- The rod carries a rubber stopper along the barrel of a 60 mL syringe and takes the user's thumb or fingertips, often gloved.
- Datum: the stopper's rear face, on the axis; forward is positive.
- Stopper pocket: 23 mm wide at 0, narrowing to 20 mm at 1.8; 20 mm to 5.2; then 23 mm to 7.6, with a 0.6 mm bevel at its front edge. A central dimple, 4 mm wide and 1.5 mm deep, lies beyond. The stopper's ribs, at 0 to 2.4 and 5 to 8, need backing.
- Barrel: bore 26.7 to 26.85 mm. With the plunger home, its mouth is at -131 and a 25.9 mm retaining bead ends at about -125.
- Travel to full is 107.2 mm; the bead must stop the rod 5.4 mm or more beyond, yet let it in once.
- Push 190 N; pull 68 N.
- Keep it under 20 g.
- Ethylene oxide once; 0 to 45 °C.
- 10 million a year.

190 N over some 150 mm is a buckling load, and a solid rod as stiff as mine would be 14 mm thick, heavy and slow to cool. I use a cross of 1.6 mm ribs, injection moulded in polypropylene, parted along one pair and drafted 0.5° on the other. As a column free at the thumb it holds about 317 N, ignoring the waist.

The ribs span 25.6 mm and pass the bead with 0.15 mm a side. Two lugs, 26.4 mm across, overlap it by 0.25 mm. Being 10 mm wide, they spring the barrel oval; a full ring would stretch it. They stop the rod 9 mm past full.

A 23 mm head backs the front rib and pulls on the lip; a 20 mm disc backs the front of the rear rib. A 25.6 mm disc pushes on the rear face. The gate's stub hides in the dimple. Near the 32.5 mm thumb disc the ribs narrow to 18 mm for fingertips.

CAD program (FreeCAD, mm):

```python
"""Plunger rod. Origin in the middle of the thumb disc's back, head toward +z."""

import math

import FreeCAD as App
import Part
from FreeCAD import Vector

NECK_D, LIP_LENGTH = 20, 5.2  # the lip snaps behind the rod's head
LIP_LEAD = 1.8  # length of the funnel, whose mouth is as wide as the head
THUMB_D, THUMB_THICK, THUMB_ROUND = 32.5, 2.4, 0.6
THUMB_BEVEL = 7, 0.9  # it thins toward its rim: over this width, by this much
ROD_LENGTH = 148  # to the backing disc's front
RIB_SPAN, RIB_THICK, RIB_ROOT = 25.6, 1.6, 0.4
GRIP_SPAN, GRIP_FROM, GRIP_TO, GRIP_ROUND = 17, 3.5, 16, 2.5
FOOT_SPAN = 22  # the ribs spread again into the thumb disc
DISC_THICK = 1.6
DISC_D = 25.6  # backing disc and stop disc
STOP_AT = 139.6
LUG_SPAN, LUG_WIDTH = 26.4, 10  # two square-edged lugs on the stop disc butt on the bead
SEAT_THICK = 1.2  # disc in the neck that backs the rear rib
HEAD_D, HEAD_THICK, HEAD_LEAD = 23, 2.4, 0.6  # backs the front rib and the whole crown
SETBACK = 0.5  # of the ribs in the neck
DRAFT = 0.5  # degrees, on the walls that stand across the parting plane


def turned(points, rounded=(), radius=0):
    """The solid of revolution about z through (radius, height) points, with the rounded ones filleted."""
    corners = [Vector(x, 0, z) for x, z in points]
    ends, arcs = [], []
    for i, corner in enumerate(corners):
        if points[i] not in rounded:
            ends += [corner, corner]
            continue
        back = (corners[i - 1] - corner).normalize()
        ahead = (corners[(i + 1) % len(corners)] - corner).normalize()
        half = back.getAngle(ahead) / 2
        start = corner + back * (radius / math.tan(half))
        end = corner + ahead * (radius / math.tan(half))
        middle = corner + (back + ahead).normalize() * (radius / math.sin(half) - radius)
        arcs.append(Part.Arc(start, middle, end).toShape())
        ends += [start, end]
    lines = [Part.makeLine(ends[i - 1], ends[i]) for i in range(0, len(ends), 2)]
    profile = Part.Face(Part.Wire(Part.sortEdges(lines + arcs)[0]))
    solid = profile.revolve(Vector(0, 0, 0), Vector(0, 0, 1), 360)
    # The seam stands clear of the ribs and lugs
    return solid.rotated(Vector(0, 0, 0), Vector(0, 0, 1), 45)


def drafted(thick, width):
    """The section of a wall that stands across the rod's parting plane, y = 0."""
    root, high = thick / 2, width / 2
    tip = root - high * math.tan(math.radians(DRAFT))
    points = [(root, 0), (tip, high), (-tip, high), (-root, 0), (-tip, -high), (tip, -high), (root, 0)]
    return Part.Face(Part.makePolygon([Vector(x, y, 0) for x, y in points]))


def disc(diameter, thick, bevel=None, rim=0, width=2 * THUMB_D):
    """A drafted disc on z = 0, or a strip of it along x; bevel is cut off its front edge, rim rounds the edges."""
    edge, high = diameter / 2, thick / 2
    front = [(edge, high - bevel[1]), (edge - bevel[0], high)] if bevel else [(edge, high)]
    rounded = [(edge, -high), front[0]] if rim else []
    plate = turned([(0, -high), (edge, -high), *front, (0, high)], rounded, rim)
    wall = drafted(thick, width)
    wall.rotate(Vector(0, 0, 0), Vector(0, 1, 0), 90)
    wall.translate(Vector(-diameter, 0, 0))
    plate = plate.common(wall.extrude(Vector(2 * diameter, 0, 0)))
    return plate.translated(Vector(0, 0, high))


head_at = ROD_LENGTH + LIP_LENGTH
backing, head = ROD_LENGTH - DISC_THICK / 2, head_at + HEAD_THICK / 2

# Four ribs; the upright pair is drafted
cross = Part.makeBox(THUMB_D, RIB_THICK, head, Vector(-THUMB_D / 2, -RIB_THICK / 2, 0))
cross = cross.fuse(drafted(RIB_THICK, THUMB_D).extrude(Vector(0, 0, head))).removeSplitter()
roots = [e for e in cross.Edges
         if e.Length > head / 2 and math.hypot(e.CenterOfMass.x, e.CenterOfMass.y) < RIB_THICK]
cross = cross.makeFillet(RIB_ROOT, roots)

# Their outline: finger grip, shaft, and the neck inside the stopper
grip = [(GRIP_SPAN / 2, GRIP_FROM), (RIB_SPAN / 2, GRIP_TO)]
neck = NECK_D / 2 - SETBACK
outline = turned([(0, THUMB_THICK / 2), (FOOT_SPAN / 2, THUMB_THICK / 2), *grip, (RIB_SPAN / 2, backing),
                  (neck, backing), (neck, head), (0, head)], grip, GRIP_ROUND)
rod = cross.common(outline)

# Thumb disc; stop disc and its lugs; backing disc, seat and head
rod = rod.multiFuse([
    disc(THUMB_D, THUMB_THICK, THUMB_BEVEL, THUMB_ROUND),
    disc(DISC_D, DISC_THICK).translated(Vector(0, 0, STOP_AT)),
    disc(LUG_SPAN, DISC_THICK, width=LUG_WIDTH).translated(Vector(0, 0, STOP_AT)),
    disc(DISC_D, DISC_THICK).translated(Vector(0, 0, ROD_LENGTH - DISC_THICK)),
    disc(NECK_D, SEAT_THICK).translated(Vector(0, 0, ROD_LENGTH + LIP_LEAD)),
    disc(HEAD_D, HEAD_THICK, (HEAD_LEAD, HEAD_LEAD)).translated(Vector(0, 0, head_at)),
]).removeSplitter()

result = rod
Part.show(result)
```
